- Joins a satellite and compass puck to the top of its mast, and keeps the compass pointing at the aircraft's nose.
- Datum: mast axis, at the puck's flat underside; nose toward −y.
- Mast: upright carbon rod, 4 mm, 0 to 0.1 under size. It ends 2 mm below the datum, with a 2.1 mm dimple facing +x, 4 mm below its end.
- Puck: about 25 g, flat underneath over 42 mm. It has two pegs, 2.2 to 2.4 mm across and 1.5 long, at (0, −8) and (0, 6.5).
- A hard landing multiplies weight by 2.8, so about 0.7 N.
- The mast may be replaced; the puck stays on this part.
- Keep magnetic material to a minimum: the compass is directly above.
- Outdoors, dry; 1,000 a year.

Heading is the real task here, since 0.7 N loads nothing. The part is round apart from three small holes, so I turn it from 6061-T6 bar, which is non-magnetic and takes a thread.

A 7.5 mm hub, 10 mm high, has a 4.1 mm blind bore 8 mm deep. The 2 mm left above it is the stop for the rod. An M2 set screw enters from +x, 4 mm up the hub, and its point seats in the rod's dimple. That fixes height and heading together and takes up the loose fit. The hub's wall of 1.7 mm gives it four threads. The screw is A4 stainless, which is barely magnetic, and the parts list is to say so: one in blackened steel would be a magnetic piece 6 mm below the puck.

On top is a flange 22 mm across and 1.5 thick, as deep as the pegs are long. Its two holes lie at unequal distances from the axis, but that alone doesn't secure the heading: if both were 2.5 mm, the puck, turned half round and moved 1.5 mm off the axis, would drop in just as well, and the compass would read 180° wrong. So the hole at (0, −8) is 3.5 mm and the other 2.5 mm. I ask the puck's designer to make the peg at (0, −8) 3.2 to 3.4 mm across, which the smaller hole won't take; a puck whose pegs are both 2.2 to 2.4 mm still goes in backwards and mustn't be fitted. The flange leaves about 365 mm² for adhesive, which holds the puck for good.

The part in build123d (millimetres):

```python
"""Mast seat. z = 0 is the hub's lower end; the brief's datum, the puck's underside, is at z = 10."""

from build123d import *

MAST_D = 4
MAST_HUB_D = 7.5
SEAT_D, SEAT_T, SEAT_H, SEAT_BORE = 22, 1.5, 10, 8
DIMPLE_Z = 4
PUCK_PEG_HOLES, PUCK_PEGS = (3.5, 2.5), [(0, -8), (0, 6.5)]  # unlike, so that the puck's larger peg fits one way only
UP = (Align.CENTER, Align.CENTER, Align.MIN)
DOWN = (Align.CENTER, Align.CENTER, Align.MAX)
CUT = Mode.SUBTRACT

with BuildPart() as seat:
    Cylinder(MAST_HUB_D / 2, SEAT_H, align=UP)
    chamfer(seat.edges().group_by(Axis.Z)[0], 0.3)
    with Locations((0, 0, SEAT_H)):
        Cylinder(SEAT_D / 2, SEAT_T, align=DOWN)
    Cylinder(MAST_D / 2 + 0.05, SEAT_BORE, align=UP, mode=CUT)
    with Locations(Pos(0, 0, SEAT_BORE - DIMPLE_Z) * Rot(0, 90, 0)):
        Cylinder(2 / 2, MAST_HUB_D, align=UP, mode=CUT)  # M2 set screw, A4 stainless
    for hole, peg in zip(PUCK_PEG_HOLES, PUCK_PEGS):
        with Locations(peg):
            Cylinder(hole / 2, SEAT_H, align=UP, mode=CUT)

result = seat.part
```
